In a covered linear module, a thin steel dust strip rises over the carriage and must be laid down again at each end. This frame holds the two rollers that do it. The datum is the carriage table's end face (x), its centre plane (y) and the top of the fixed side covers (z).

- Rollers: 10 mm across, 16 long, centred at y = ±37.5, on a 5 mm pin 108 long, at x = 14.45, z = 5.65. Two clips on the pin, at the rollers' inner ends, keep it and the rollers in place endwise.
- Strip: 90 mm wide; its top is at z = 4.4 at x = 0 and falls outward. It pushes up with less than 10 N.
- Table: M3 threads at y = ±59, z = 6.
- Carriage cover: room to x = 22, y = ±66, z = 11.2.
- Stay off the side covers, which pass at up to 3 m/s.
- 600 a year, one for each end of the carriage.

With less than 10 N on it, the frame can be plastic, and acetal won't scratch the strip if they touch. It is milled from bar and drilled in a jig, as 600 a year of so simple a shape don't call for a mould.

In plan it is a 6 mm bar with two arms. The bar lies flat against the table's end, and its ears, out to y = ±64, take the M3 screws. The arms are 8 mm thick and start at y = ±46, 1 mm outside the strip and 0.5 mm beyond the rollers. Their 5.1 mm holes take the pin.

The middle is arched to z = 6, so the strip passes under the bar with 1.6 mm to spare. The frame's underside runs 1 mm above the side covers. At 21.5 mm long and with its top at z = 10.5, it fits inside the carriage cover.

The model, in CadQuery:

```python
"""Roller frame. x = 0 lies on the table's end, and z = 75 on the top of the side covers; the strip passes under the bar and then under the rollers."""

from math import cos, radians, sin, sqrt
import cadquery as cq

HEIGHT = 75
TABLE_L = 120
CHANNEL = 46
LID_Z = 76
STRIP_T = 0.15
STRIP_RISE, STRIP_R, STRIP_SLOPE, LIFT_X = 14, 45, 17, 21.5
STRIP_RUN = (STRIP_RISE - 2 * STRIP_R * (1 - cos(radians(STRIP_SLOPE)))) / sin(radians(STRIP_SLOPE))
LAY_X = LIFT_X + 2 * STRIP_R * sin(radians(STRIP_SLOPE)) + STRIP_RUN * cos(radians(STRIP_SLOPE))
ROLLER_D = 10
ROLLER_BORE = 5.1
PRESS_CLEAR, PRESS_R = 0.5, STRIP_R - STRIP_T - ROLLER_D / 2  # the outer rollers never pinch the strip against the side covers
PRESS_Z = HEIGHT + STRIP_T + PRESS_CLEAR + ROLLER_D / 2
PRESS_X = LAY_X - sqrt(PRESS_R ** 2 - (PRESS_R - PRESS_CLEAR) ** 2)
FRAME_L, FRAME_BAR, FRAME_ARM_Y, FRAME_EAR_Y, FRAME_SCREW = 21.5, 6, 54, 64, (59, 81)
FRAME_TOP, FRAME_ARCH_Z, FRAME_R = 85.5, 81, 2
CLEAR = {3: 3.4, 4: 4.5, 5: 5.5, 6: 6.6}  # ISO 273 medium
BOTH = (-1, 1)


def mirrored(half):
    """A whole outline from its +y half."""
    return half + [(-y, z) for y, z in reversed(half)]


def frame_plan():
    half = [(FRAME_EAR_Y, 0), (FRAME_EAR_Y, FRAME_BAR), (FRAME_ARM_Y, FRAME_BAR), (FRAME_ARM_Y, FRAME_L), (CHANNEL, FRAME_L), (CHANNEL, FRAME_BAR)]
    return [(x, y) for y, x in reversed(mirrored(half))]


frame = (
    cq.Workplane("XY", origin=(0, 0, LID_Z))
    .polyline(frame_plan())
    .close()
    .extrude(FRAME_TOP - LID_Z)
    .edges("|Z")
    .edges(cq.selectors.BoxSelector((FRAME_BAR - 1, -FRAME_EAR_Y + 1, LID_Z), (FRAME_BAR + 1, FRAME_EAR_Y - 1, FRAME_TOP)))
    .fillet(FRAME_R)
)
frame = frame.cut(
    cq.Workplane("XY", origin=(0, 0, LID_Z))
    .box(FRAME_L, 2 * CHANNEL, FRAME_ARCH_Z - LID_Z, centered=(False, True, False))
)

frame = (
    frame.copyWorkplane(cq.Workplane("YZ", origin=(FRAME_BAR, 0, 0)))
    .pushPoints([(s * FRAME_SCREW[0], FRAME_SCREW[1]) for s in BOTH])
    .hole(CLEAR[3], FRAME_BAR)
)
for s in BOTH:
    mouth = cq.Plane(origin=(PRESS_X - TABLE_L / 2, s * FRAME_ARM_Y, PRESS_Z), xDir=(1, 0, 0), normal=(0, s, 0))
    frame = (
        frame.copyWorkplane(cq.Workplane(mouth))
        .pushPoints([(0, 0)])
        .cskHole(ROLLER_BORE, 5.7, 90, depth=FRAME_ARM_Y - CHANNEL)
    )

result = frame
```
